Behind this side cover sit the motor amplifiers of a robot's turret. Coordinates are x forward of the turret's axis and z above ground.

- Closes against a flat rim and the turret's edges: floor underside z 444, rear x -183, front plate and the hood's lip over it x 116 up to z 631, then a hood whose front edge is at x 99.5.
- Hood corners, R7, centred at (92.5, 774.3), (-124, 753) and (-176, 662).
- A fixed drum of 165 diameter, centred at (184, 709), passes beside it.
- M4 threads in the rim at (84, 771.5), (-16, 761.6), (-116, 751.7), (-174, 632.6), (-174, 546), (-166, 469), (-42, 469), (83, 469), (90.5, 549.9), (90.5, 611.6).
- Rainproof, removable for service, safe to the hand. 40 a year.

A flat opening with ten threads round it asks for a flat plate. I cut it by laser from 4 mm 6061 and leave out any folds, which would only hinder sealing.

The thickness comes from the screw spacing. The longest gap is about 160 mm, up the front edge, and the plate has to stay flat there to press on a bead of liquid gasket.

The outline follows the hood's outside and runs down over the edges of floor and front plate, so water drips off below the joint. At the front it steps in from x 116 to 99.5 with a 4 mm inner radius, and passes the drum with about 2 mm to spare.

Holes are 4.5 mm for M4. The outer edges are broken on a router, since the plate is too large to tumble, and then it is powder-coated.

CAD program (CadQuery, mm):

```python
"""Left cover."""

import math
import cadquery as cq

TURRET_Z = 444
TURRET_FLOOR_T = 16
TURRET_REAR = -183
TURRET_FRONT = 116
TURRET_Y = 206
FRONT_TOP = 628
SHOULDER = (184, 709)
DRUM_R = 81
HOOD_T = 3
COVER_T = 4
TURRET_TOP_OF_FLOOR = TURRET_Z + TURRET_FLOOR_T
THREAD = {3: (0.5, 3.4, 5.5, 2.5), 4: (0.7, 4.5, 7, 3), 5: (0.8, 5.5, 8.5, 4), 6: (1, 6.6, 10, 5),
          8: (1.25, 9, 13, 6), 10: (1.5, 11, 16, 8), 12: (1.75, 13.5, 18, 10)}


def polar(r, degrees, centre=(0, 0)):
    return centre[0] + r * math.cos(math.radians(degrees)), centre[1] + r * math.sin(math.radians(degrees))


def tangent(a, b):
    """The straight run from circle a to circle b, (u, v, r) each: its ends, and the angle of its outward normal."""
    normal = math.degrees(math.atan2(b[1] - a[1], b[0] - a[0]) - math.acos((a[2] - b[2]) / math.dist(a[:2], b[:2])))
    return polar(a[2], normal, a), polar(b[2], normal, b), normal


def around(plane, circles):
    """Lines and arcs that run anticlockwise round circles; a negative radius is a hollow, 0 a sharp corner."""
    runs = [tangent(a, b) for a, b in zip(circles, circles[1:] + circles[:1])]
    outline = plane.moveTo(*runs[-1][1])
    for k, (start, end, normal) in enumerate(runs):
        circle = circles[k]
        turn = (normal - runs[k - 1][2]) % 360 - 360 * (circle[2] < 0)
        if circle[2] and 0.01 < abs(turn) < 359.99:
            outline = outline.threePointArc(polar(circle[2], normal - turn / 2, circle), start)
        if math.dist(start, end) > 1e-4:
            outline = outline.lineTo(*end)
    return outline.close()


def inset(circles, by):
    """The same closed outline, moved inward; corners that are too tight for that become sharp."""
    normals = [tangent(a, b)[2] for a, b in zip(circles, circles[1:] + circles[:1])]
    moved = []
    for k, (u, v, r) in enumerate(circles):
        half = ((normals[k] - normals[k - 1] + 180) % 360 - 180) / 2
        moved.append((u, v, r - by) if r > by or r < 0 else (*polar((r - by) / math.cos(math.radians(half)), normals[k] - half, (u, v)), 0))
    return moved


def on_edge(a, b, share):
    """A point on the straight run between two circles of a side outline."""
    start, end, _ = tangent(a, b)
    return tuple(p + (q - p) * share for p, q in zip(start, end))


KNEE, ROOF_CORNER, NOSE = (TURRET_REAR + 7, 662, 7), (-124, 753, 7), (*SHOULDER, DRUM_R)
REAR_FOOT = (TURRET_REAR, TURRET_TOP_OF_FLOOR, 0)
LEFT_CORNER = (*polar(-7, tangent(NOSE, ROOF_CORNER)[2], on_edge(NOSE, ROOF_CORNER, 0.28)), 7)
LEFT_LINE = [(LEFT_CORNER[0] + 7, FRONT_TOP - 12, 0), LEFT_CORNER, ROOF_CORNER, KNEE, REAR_FOOT]
LEFT_HOOD_LINE = [(TURRET_FRONT, FRONT_TOP + HOOD_T, 0), (LEFT_LINE[0][0] + 4, FRONT_TOP + HOOD_T + 4, -4), *LEFT_LINE[1:]]  # its lip sheds rain over the front plate
RIM_MID = 9


def rim_points(line):
    """Screw places along the middle of a hood's rim."""
    mid = inset(line, RIM_MID)
    return [on_edge(a, b, share) for a, b, shares in (
        (mid[1], mid[2], (0.03, 0.5, 0.97)), (mid[3], mid[4], (0.15, 0.6)), (mid[4], mid[5], (0.03, 0.5, 0.97)), (mid[5], mid[0], (0.55, 0.97))) for share in shares]


LEFT_SHAPE = LEFT_LINE + [(LEFT_LINE[0][0], TURRET_TOP_OF_FLOOR, 0)]
LEFT_COVER_SCREWS = rim_points(LEFT_SHAPE)

result = (
    around(
        cq.Workplane("XZ", origin=(0, TURRET_Y + COVER_T, 0)),
        [(TURRET_FRONT, TURRET_Z, 0), *LEFT_HOOD_LINE[:-1], (TURRET_REAR, TURRET_Z, 0)],
    )
    .pushPoints(LEFT_COVER_SCREWS)
    .circle(THREAD[4][1] / 2)
    .extrude(COVER_T)
)
```
